On the left of a tilting dividing table, one part must join the head to its cheek, act as the pivot, help to lock the tilt and show its angle from 0 to 90°. Measured outward from the flat seat on the head, which has a 25 mm bore 11 mm deep, the cheek runs from 11 to 30 mm with a 25 mm bore and a crown of 26 mm radius that carries the pointer. An M10 screw, 30 mm long, enters this part's end and draws an 8 mm thick, 51 mm disc onto the cheek with 7.5 kN; the disc must not turn on this part, which takes 30 N m, half of it through the disc. Coolant and chips reach it, and the yearly need is 1,500.

The tilt is held by friction on both faces of the cheek, so this part needs a broad ring inside and a firm tie to the disc outside. It is turned from C45 bar and chrome-plated against coolant.

The ring is 51 mm across and 11 mm thick, which fills the space between head and cheek. The journal is 24.96 mm, for 0.04 mm of play, and ends 0.5 mm inside the cheek's outer face so that the disc can pinch. At the relief groove beside the ring, the screw's pull gives at most 7,500/372 mm² = 20 MPa.

Two 4 mm pins on a 17.5 mm circle key the disc. Its 15 N m puts 15/0.0175 = 860 N on each. Four M5 screws hold the ring to the head, their heads sunk 0.5 mm below its face, and a 5 mm dowel keeps the scale's zero.

The scale has a line every 2°, 0.89 mm apart on the rim, starting at the edge next to the pointer. With lines alone, an angle would have to be counted off from one end and would be easily misread by 10°. So there are figures from 0 to 90 at every 10°, with 0 at the model's −45° line. They are 2.5 mm high, in the 3.5 mm between the long lines and the chamfer, and at most 3.3 mm wide, of the 4.45 mm from one to the next. They stand upright to a reader on the left, as the head hides the rim from the right.

The model, in CadQuery:

```python
"""Scale trunnion."""

from math import cos, radians, sin, tan
import cadquery as cq

EDGE = 0.5
PLAY = 0.04
RELIEF_W = 2
TICK_VEE, TICK_DEPTH = 60, 0.2
POINT = tan(radians(20)) / 2  # a 140 degree drill's point, per mm of diameter
CLEAR = {5: 5.5, 6: 6.6, 8: 9, 10: 11}
COUNTERBORE = {5: (10, 5.5), 8: (14, 9)}
PITCH = {4: 0.7, 5: 0.8, 6: 1, 8: 1.25, 10: 1.5}
CHEEK_T = 19
TRUNNION_D = 25
RING_D = 51
RING_T = 11
TRUNNION_SPIGOT, TRUNNION_TAP, PINCH_GAP = 10, 25, 0.5
RING_BOLTS = 37
RING_DOWEL_D = 5
DISC_PIN_D = 4
DISC_PINS = 17.5
DISC_PIN_DEPTH = 6
TILT_TICKS = [(a - 45, 7 if a % 10 == 0 else 5.5) for a in range(0, 91, 2)]
TILT_FIGURES = [(a - 45, a) for a in range(0, 91, 10)]
FIGURE_H, FIGURE_LINE, FIGURE_STEP = 2.5, 0.3, 1.9
FIGURE_Z = (EDGE + RING_T - TILT_TICKS[0][1]) / 2  # midway between the chamfer and the long lines
# A figure's strokes, lettered as on a seven-segment display, with i for the 1: x and y of the middle, length across and up
STROKES = {
    "a": (0, 1, 1, 0), "b": (0.5, 0.5, 0, 1), "c": (0.5, -0.5, 0, 1), "d": (0, -1, 1, 0),
    "e": (-0.5, -0.5, 0, 1), "f": (-0.5, 0.5, 0, 1), "g": (0, 0, 1, 0), "i": (0, 0, 0, 2)}
FIGURES = ["abcdef", "i", "abged", "abgcd", "fgbc", "afgcd", "afgecd", "abc", "abcdefg", "abcdfg"]


def drill_depth(size, tapped):
    return tapped + 4 * PITCH[size]


def turned(*corners):
    """A body of revolution about Z from (diameter, z) corners."""
    return (
        cq.Workplane("XZ")
        .polyline([(d / 2, z) for d, z in corners])
        .close()
        .revolve(360, (0, 0, 0), (0, 1, 0))
    )


def drilled(d, depth):
    """A blind hole with its drill point, from z = 0 down."""
    return turned((0, 0), (d, 0), (d, -depth), (0, -depth - POINT * d))


def tapped(size, depth):
    """A blind thread over its tap drill, from z = 0 down."""
    core, deep = size - PITCH[size], drill_depth(size, depth)
    return turned((0, 0), (size, 0), (size, -depth), (core, -depth), (core, -deep), (0, -deep - POINT * core))


def tick_root(d, angle):
    """The bottom of a tick's vee, at the depth that keeps all lines equally wide."""
    a = radians(angle)
    return d / 2 * cos(a) - TICK_DEPTH * cos(a) ** 2, d / 2 * sin(a)


def graduation(d, ticks, z, way):
    """The (angle, length) ticks of a scale on a rim of diameter d, running from its edge at z along the axis."""
    dx, dy = 0.6 * cos(radians(TICK_VEE / 2)), 0.6 * sin(radians(TICK_VEE / 2))
    vees = []
    for angle, length in ticks:
        x, y = tick_root(d, angle)
        vee = (
            cq.Workplane("XY", origin=(0, 0, z))
            .polyline([(x, y), (x + dx, y - dy), (x + dx, y + dy)])
            .close()
            .extrude(way * length)
        )
        vees.append(vee.val())
    return cq.Workplane("XY").newObject(vees)


def numbering(d, numbers, z):
    """The (angle, number) figures of a scale on a rim of diameter d, with their middle at z and their feet toward +Z."""
    unit = (FIGURE_H - FIGURE_LINE) / 2
    bars = []
    for angle, number in numbers:
        digits = str(number)
        for place, digit in enumerate(digits):
            middle = (place - (len(digits) - 1) / 2) * FIGURE_STEP
            for stroke in FIGURES[int(digit)]:
                x, y, across, up = STROKES[stroke]
                bar = (
                    cq.Workplane("XY", origin=(d / 2, -middle - x * unit, z - y * unit))
                    .box(2 * TICK_DEPTH, across * unit + FIGURE_LINE, up * unit + FIGURE_LINE)
                    .rotate((0, 0, 0), (0, 0, 1), angle)
                )
                bars.append(bar.val())
    return cq.Workplane("XY").newObject(bars)


TRUNNION_END = RING_T + CHEEK_T - PINCH_GAP


def make_trunnion():
    """Spigot in the housing, ring against the cheek, journal a little shorter than the cheek."""
    d = TRUNNION_D - PLAY
    trunnion = turned(
        (0, -TRUNNION_SPIGOT), (d - 2, -TRUNNION_SPIGOT), (d, 1 - TRUNNION_SPIGOT), (d, 0),
        (RING_D - 2 * EDGE, 0), (RING_D, EDGE), (RING_D, RING_T),
        (d - 1, RING_T), (d - 1, RING_T + RELIEF_W), (d, RING_T + RELIEF_W),
        (d, TRUNNION_END - 1), (d - 2, TRUNNION_END), (0, TRUNNION_END))

    trunnion = trunnion.cut(tapped(10, TRUNNION_TAP).translate((0, 0, TRUNNION_END)))
    for x in (DISC_PINS / 2, -DISC_PINS / 2):
        trunnion = trunnion.cut(drilled(DISC_PIN_D, DISC_PIN_DEPTH).translate((x, 0, TRUNNION_END)))

    ring_face = cq.Workplane("XY", origin=(0, 0, RING_T))
    dowel = RING_BOLTS / 2 * cos(radians(45))
    return (
        trunnion
        .copyWorkplane(ring_face)
        .polarArray(RING_BOLTS / 2, 0, 360, 4)
        .cboreHole(CLEAR[5], COUNTERBORE[5][0], COUNTERBORE[5][1])
        .copyWorkplane(ring_face)
        .pushPoints([(dowel, dowel)])
        .hole(RING_DOWEL_D)
    )


result = make_trunnion().cut(graduation(RING_D, TILT_TICKS, RING_T, -1)).cut(numbering(RING_D, TILT_FIGURES, FIGURE_Z))
```
